- Cross wall behind the cable compartments of a seven-bay switchgear cabinet, over a damp trench; 120 a year.
- Datum: left end, ground, front face of the wall; x right, y back, z up, in mm. Bays are 325 wide.
- End sheets at x 0 and 2,275 hold it at y 17, z 59, 107, 426 and 473. The floor below, at z 24, is too thin to carry it.
- The gas tank rests on it at z 490, its front 5 ahead of the wall; at worst an estimated 800 kg.
- In front: a shelf fixed at x 50, 1,137.5 and 2,225, z 186; an earth bar at z 130, with M8 bolts at x 212.5 and 2,165 and a cable-screen screw M8 at each bay's centre.
- Dividers between bays, 2 thick, hook in with tabs 20 high at z 270 and 450.
- An arc in a compartment must blow out backward through at least 400 cm² a bay. Thin flaps hang behind.

This wall carries the tank, yet has to let arc gas through.

- **Windows.** Three a bay, each 76 x 190 mm, give 3 x 76 x 190 = 43,300 mm², or 433 cm². The two 10 mm webs between them give the thin flap something to lie on.
- **Strength.** Across the windows and divider slots about 1,330 mm² of steel is left. Under 800 kg that is 7,850 / 1,330 = 6 N/mm². The load then runs to the end sheets through eight rivets, 7,850 / 8 = 1.0 kN each; the wall's bending is to be tested.
- **Flanges.** The top one reaches 30 mm back under the tank's floor. Folded forward, most of it would lie ahead of the tank. The side flanges turn the same way and are riveted to the end sheets.
- **Small openings.** Slots of 2.3 x 20.3 mm take the dividers' tabs. Nine 9 mm holes pass the earth bar's bolts and the tips of the screen screws.

Galvanised sheet needs no paint over a damp trench. Laser and brake suit 120 a year, which wouldn't pay for a press tool.

CAD program (build123d, mm):

```python
"""Cable wall."""

from functools import cache
from math import atan2, cos, degrees, dist, radians, sin
from build123d import *

def polar(radius, angle, centre=(0, 0)):
    return centre[0] + radius * cos(radians(angle)), centre[1] + radius * sin(radians(angle))


def heading(start, end):
    return degrees(atan2(end[1] - start[1], end[0] - start[0]))


BAY = 325
BAYS = 7
WIDTH = BAY * BAYS
MID = BAY / 2
BAY_X = [k * BAY for k in range(BAYS)]
FEEDER_X = BAY_X[1:]
SHEET = 2
LONG_BEND = 3
RIVET_HOLE = 5.2
CLEARANCE = {4: 4.5, 5: 5.5, 6: 6.6, 8: 9, 10: 11, 12: 14}  # through holes for screws
FLOOR_Z = 24
WALL_Y = 420
RELIEF_Z, RELIEF, RELIEF_PITCH = 345, (76, 190, 6), 86  # three windows a bay in the cable wall
WALL_RIVETS = [(437, z) for z in (59, 107, 426, 473)]
DIVIDER_TABS_Z, DIVIDER_TAB = (270, 450), (20, 12)  # high, long; they pass through the cable wall
SHELF_RIVETS = [(x, 186) for x in (50, WIDTH / 2, WIDTH - 50)]
EARTH_Z = 130
EARTH_BOLTS_X = (MID + 50, WIDTH - 110)
SCREEN_U = MID
TANK_FLOOR = 490
WAYS = {"X": (1, 0, 0), "Y": (0, 1, 0), "Z": (0, 0, 1)}
CUT = Mode.SUBTRACT


def across(axis, at):
    """The sketch plane square to an axis. Its coordinates are y, z for X; x, z for Y; x, y for Z."""
    return {"X": Plane.YZ.offset(at), "Y": Plane.XZ.offset(-at), "Z": Plane.XY.offset(at)}[axis]


def outline(corners):
    """A sketch through corners (a, b) or (a, b, radius)."""
    with BuildSketch() as sketch:
        with BuildLine():
            Polyline(*[c[:2] for c in corners], close=True)
        make_face()
        for radius in sorted({c[2] for c in corners if len(c) > 2}):
            spots = [c[:2] for c in corners if c[2:] == (radius,)]
            fillet([v for v in sketch.vertices() if any(dist((v.X, v.Y), s) < 1e-4 for s in spots)], radius)
    return sketch.sketch


def circles(places, d):
    with BuildSketch() as sketch:
        with Locations(*places):
            Circle(d / 2)
    return sketch.sketch


def windows(places, width, height, radius=0):
    with BuildSketch() as sketch:
        with Locations(*places):
            RectangleRounded(width, height, radius) if radius else Rectangle(width, height)
    return sketch.sketch


def pull(sketch, axis, start, end, mode=Mode.ADD):
    """Extrudes a sketch along an axis."""
    extrude(across(axis, start) * sketch, amount=end - start, dir=WAYS[axis], mode=mode)


def drill(axis, d, start, end, places=((0, 0),)):
    pull(circles(places, d), axis, start, end, CUT)


def fold(axis, line, t, start, end, radius=None):
    """Sheet of thickness t, bent along its middle line about the axis; the inside radius is t if not given."""
    radius = radius or t
    ways = [heading(a, b) for a, b in zip(line, line[1:])]
    sides = {1: [], -1: []}
    for point, before, after in zip(line, ways[:1] + ways, ways + ways[-1:]):
        bend = (after - before + 180) % 360 - 180
        for side, corners in sides.items():
            corner = polar(side * t / 2 / cos(radians(bend / 2)), before + bend / 2 + 90, point)
            corners.append((*corner, radius if bend * side > 0 else radius + t) if bend else corner)
    pull(outline(sides[1] + sides[-1][::-1]), axis, start, end)


def cross_wall(bottom, depth, rivets):
    """A sheet between the end sheets at y = 0, with flanges toward +y; the top one carries the tank."""
    corner = LONG_BEND + SHEET
    fold("Z", [(1, depth), (1, 1), (WIDTH - 1, 1), (WIDTH - 1, depth)], SHEET, FLOOR_Z + corner, TANK_FLOOR - corner, LONG_BEND)
    fold("X", [(1, bottom), (1, TANK_FLOOR - 1), (depth, TANK_FLOOR - 1)], SHEET, corner, WIDTH - corner, LONG_BEND)
    drill("X", RIVET_HOLE, 0, WIDTH, rivets)


@cache
def make_cable_wall():
    with BuildPart() as part:
        cross_wall(FLOOR_Z, 30, [(y - WALL_Y, z) for y, z in WALL_RIVETS])
        drill("Y", RIVET_HOLE, 0, SHEET, SHELF_RIVETS)
        pull(windows([(x + MID + k * RELIEF_PITCH, RELIEF_Z) for x in BAY_X for k in (-1, 0, 1)], *RELIEF), "Y", 0, SHEET, CUT)
        pull(windows([(x, z) for x in FEEDER_X for z in DIVIDER_TABS_Z], SHEET + 0.3, DIVIDER_TAB[0] + 0.3), "Y", 0, SHEET, CUT)
        drill("Y", CLEARANCE[8], 0, SHEET, [(x, EARTH_Z) for x in EARTH_BOLTS_X] + each(BAY_X, (SCREEN_U, EARTH_Z)))
    return part.part


def each(bays, *points):
    return [(x + u, z) for x in bays for u, z in points]


result = make_cable_wall()
```
